Position lamp, belly of the drone: the lamp needs a flat seat on a sloping skin.

Datum is the lamp's place on the centre line. There the belly runs at 17° to the horizontal, lower towards the nose, and is slightly curved. The shell is 1.3 mm nylon with a vertical hole of 10.3 mm at the datum.

On the seat go two bonded items, measured along the slope:
- a lamp module of 26 mm diameter, centred 19 mm ahead of the datum
- a drop-shaped lens whose rim runs from 74 mm behind to 48 mm ahead, and is 53 mm wide

A 2.5 mm lead comes down through the hole and must reach the module under the lens. The seat faces rain and a 25 m/s airstream; there is no other load. One per aircraft, twelve a year.

This piece turns a curved, sloping belly into a flat face that glue can seal. Its upper side has to follow the shell exactly, so I print it in PA12 and trim it with the belly's own surface, set off by 0.15 mm for epoxy.

The plate is 136 x 70 mm with 10 mm corners, and its flat face lies 5 mm off the skin. That leaves about 8 mm beside the lens for a fillet of glue, and 12 mm ahead of it.

A 10 mm spigot goes up into the shell's hole and places the plinth while the glue sets. It is bored 5 mm for the lead. The bore is vertical, as the hole is, and comes out just behind the lamp module, so the lead stays under the lens. No screws are needed for so light a load.

CAD program (build123d, mm):

```python
"""Lamp plinth, as it lies in the aircraft: x forward, y to the left, z up, from the wing's leading edge on the centre line.

The lamp's place, from which the brief measures, is at x = -606, y = 0, z = -218.
"""

import math
from bisect import bisect
from functools import cache
from itertools import accumulate
from build123d import *

SIDES = (-1, 1)  # right, left
GLUE = 0.15  # bond line
FUSELAGE = (
    (-1358, 62, -46, -24, -35, 4, 4),
    (-1290, 79, -62, -15, -42, 3.3, 4.5),
    (-1160, 85, -76, -11, -52, 2.9, 5),
    (-1020, 87, -81, -11, -56, 2.4, 5),
    (-900, 92, -113, -12, -80, 2.2, 5),
    (-720, 106, -180, -12, -128, 2.1, 5),
    (-540, 122, -235, -8, -168, 2.3, 6),
    (-410, 126, -256, -4, -175, 2.7, 6),
    (-150, 126, -256, 18, -175, 4.4, 6),
    (20, 126, -256, 16, -175, 4.6, 6),
    (100, 130, -253, 17, -175, 2.8, 6),
    (145, 136, -230, 30, -172, 2.5, 6),
    (270, 134, -198, 62, -148, 2.4, 5),
    (380, 110, -178, 50, -124, 2.3, 4),
    (460, 74, -160, -8, -116, 2.2, 3),
    (505, 41, -138, -62, -110, 2, 2.4),
    (522, 8, -115, -99, -107, 2, 2),
)
FRAME_X = (160, -156, -480, -856)  # the shell is parted at its frames to fit the printer
SPONSON = ((FRAME_X[2], 40), (-400, 48), (-250, 58), (-20, 62), (50, 56), (100, 30), (140, 3), (FRAME_X[0], 0))  # x, extra half width
SPONSON_TOP, SPONSON_SHOULDER = -128, 48
LAMP = (-606, 0)
CUT = Mode.SUBTRACT
FORE = (1, 0, 0)
LEFT = (0, 1, 0)
RIGHT = (0, -1, 0)


def facing(at, z, x=None):
    """A place whose z axis points along z."""
    return Location(Plane(origin=at, z_dir=z, x_dir=x or (LEFT if abs(z[0]) == 1 else FORE)))


def pins(places, d, z0, z1, mode=Mode.ADD):
    """A round boss at each place, from z0 to z1 along its axis."""
    add([Solid.make_cylinder(d / 2, z1 - z0, Plane(p).offset(z0)) for p in places], mode=mode)


def holes(places, d, z0, z1):
    pins(places, d, z0, z1, CUT)


def slab(place, length, width, radius, z0, z1, mode=Mode.ADD):
    """A pad or pocket with round corners."""
    with BuildSketch(Plane(place).offset(z0)) as outline:
        RectangleRounded(length, width, radius)
    extrude(outline.sketch, amount=z1 - z0, mode=mode)


def eased(rows, x):
    """The row at x, on curves that never overshoot the given rows and that round off at the last."""
    along = lambda v: -math.sqrt(rows[-1][0] + 1 - v)
    knots = [along(r[0]) for r in rows]
    steps = [b - a for a, b in zip(knots, knots[1:])]
    rates = [[(v - u) / h for u, v in zip(a[1:], b[1:])] for a, b, h in zip(rows, rows[1:], steps)]
    slopes = [rates[0], *([2 * p * q / (p + q) if p * q > 0 else 0 for p, q in zip(a, b)] for a, b in zip(rates, rates[1:])), rates[-1]]
    k = min(max(bisect(knots, along(x)) - 1, 0), len(steps) - 1)
    h, t = steps[k], (along(x) - knots[k]) / steps[k]
    return [(1 + 2 * t) * (1 - t) ** 2 * a + t * (1 - t) ** 2 * h * p + t * t * (3 - 2 * t) * b + t * t * (t - 1) * h * q
            for a, b, p, q in zip(rows[k][1:], rows[k + 1][1:], slopes[k], slopes[k + 1])]


def girth(rows, x, count, sponson=False, inset=0):
    """Points at even steps up the left side of the section at x, from keel to crown."""
    half, keel, crown, mid, above, below = eased(rows, x)
    extra = eased(SPONSON, min(x, SPONSON[-1][0]))[0] if sponson else 0
    fine = []
    for k in range(401):
        c, s = math.sin(k * math.pi / 400), -math.cos(k * math.pi / 400)
        power, high = (above, crown - mid) if s > 0 else (below, mid - keel)
        reach = (abs(c) ** power + abs(s) ** power) ** (-1 / power)
        z = mid + (high - inset) * reach * s
        t = min(max((SPONSON_TOP - z) / SPONSON_SHOULDER, 0), 1)
        fine.append(Vector(x, (half - inset + extra * t * t * (3 - 2 * t)) * reach * c, z))
    run = [0, *accumulate((b - a).length for a, b in zip(fine, fine[1:]))]
    marks = [(bisect(run, run[-1] * k / count) - 1, run[-1] * k / count) for k in range(1, count)]
    return [fine[0], *(fine[i] + (fine[i + 1] - fine[i]) * ((s - run[i]) / (run[i + 1] - run[i])) for i, s in marks), fine[-1]]


def hoop(rows, x, wall=0, sponson=False, inset=0):
    """The section at x: the outside, the inside of a wall, or drawn in by inset for a flange."""
    count = 36 if sponson else 20
    points = girth(rows, x, count, sponson, inset)
    if wall:
        ways = [Vector(LEFT), *((b - a).normalized() for a, b in zip(points, points[2:])), Vector(RIGHT)]
        inward = [Vector(0, -w.Z, w.Y) for w in ways]
        behind = girth(rows, x - 1, count, sponson)
        points = [p + n * wall * math.hypot(1, (p - q).dot(n)) for p, q, n in zip(points, behind, inward)]
    step = (points[1] - points[0]).length
    halves = [Edge.make_spline([Vector(x, s * p.Y, p.Z) for p in points], [Vector(0, s * step, 0), Vector(0, -s * step, 0)],
                               parameters=list(range(count + 1)), scale=False) for s in SIDES]
    return Wire(halves)


@cache
def hull(rows, x0, x1, wall=0, sponson=False, count=10):
    """The body from x0 to x1, or with a wall the room inside it."""
    tip = rows[-1][0] + 1
    a, b = math.sqrt(tip - x0), math.sqrt(tip - x1)
    return Solid.make_loft([hoop(rows, tip - (a + (b - a) * k / count) ** 2, wall, sponson) for k in range(count + 1)])


def belly(x, y=0):
    half, keel, _, mid, _, below = eased(FUSELAGE, x)
    return mid + (keel - mid) * (1 - abs(y / half) ** below) ** (1 / below)


def spigot_places(*fittings):
    return [Pos(x, y, belly(x, y)) for x, y in fittings]


def trim_to_belly(at, reach):
    add(Pos(0, 0, -GLUE) * hull(FUSELAGE, at[0] - reach, at[0] + reach, count=6), mode=CUT)


def seat_on_belly(at, reach, bore=5):
    """Trims a fitting to the belly and gives it a hollow spigot."""
    trim_to_belly(at, reach)
    pins(spigot_places(at), 10, -2.5, 6)
    holes(spigot_places(at), bore, -5, 7)


def on_belly(at):
    """A place on the belly whose axis points outward."""
    x, y = at
    rise = belly(x + 0.5, y) - belly(x - 0.5, y)
    return facing((x, y, belly(x, y)), (rise, 0, -1), (1, 0, rise))


with BuildPart() as plinth:
    slab(on_belly(LAMP) * Pos(-8, 0), 136, 70, 10, -4, 5)
    seat_on_belly(LAMP, 100)
    holes(spigot_places(LAMP), 5, -9, 0)

result = plinth.part
```
